The steering cylinder of a three-wheeled tractor pulls on a crank above the front wheel. Its pin needs support on both sides of the cylinder's eye. The crank is the lower side; you design the upper.

Datum is the steering axis, with x along the crank. The pin has a 24.8 mm shank and stands at x = 160, y = 0. A 50 mm square steel block, welded to the crank and centred at x = 135, y = 58, holds your part 36 mm above it. The eye between them is 35 mm thick and 50 mm across.

The cylinder pushes with up to 35 kN. At full lock that force lies 60° round from the crank's y direction. With the crank in its middle position, frame rails stand 200 mm to either side of the axis along x, and a cross tube's face lies at y = 190. The crank swings 60° each way. Ten a year.

With a second support the pin works in double shear, and this part takes about half of the 35 kN. It is a flat plate, laser-cut from 10 mm S355 and welded to the block. The pin hole is reamed to 25 mm in line with the crank's afterwards, because welding would pull two finished holes apart.

Bearing pressure is 17.5 kN / (25 × 10) = 70 MPa.

The block stands beside the pin, so the plate also bends in its own plane. At the block's near edge it is about 80 mm wide. At full lock, bending and pull together come to some 70 MPa there.

The outline leaves 17.5 mm of metal outside the hole and a 6 mm ledge round the block for the weld. Its end is rounded and stays within about 190 mm of the steering axis, so it swings clear of the rails. At full lock the corner by the block passes the cross tube with about 2.5 mm to spare.

CAD program (CadQuery, mm):

```python
"""Crank top."""

import cadquery as cq

CRANK_R = 160
CRANK_BLOCK = (135, 58)
CRANK_BLOCK_W = 50
CRANK_PIN = (24.8, 66.2, 38, 10, 32, 20, 30)
PIN_PLAY = 0.2  # the lugs' holes are reamed in line after welding
LUG_T = 10


def plate(points, thick):
    """A plate through (x, y) corners; a third number rounds that corner."""
    body = cq.Workplane("XY").polyline([p[:2] for p in points]).close().extrude(thick)
    for x, y, *radius in points:
        if radius:
            corner = cq.selectors.NearestToPointSelector((x, y, thick / 2))
            body = body.edges(corner).fillet(radius[0])
    return body


def crank_nose():
    """The crank's end round its pin, with room for the block between its two plates."""
    (x, y), rim = CRANK_BLOCK, CRANK_BLOCK_W / 2 + 6
    return [(x - rim, -30, 8), (CRANK_R + 30, -30, 29), (CRANK_R + 30, 25, 20), (x + rim, y + rim, 8), (x - rim, y + rim, 8)]


top = (
    plate(crank_nose(), LUG_T)
    .faces(">Z")
    .workplane(origin=(CRANK_R, 0, 0))
    .hole(CRANK_PIN[0] + PIN_PLAY)
)

result = top
```
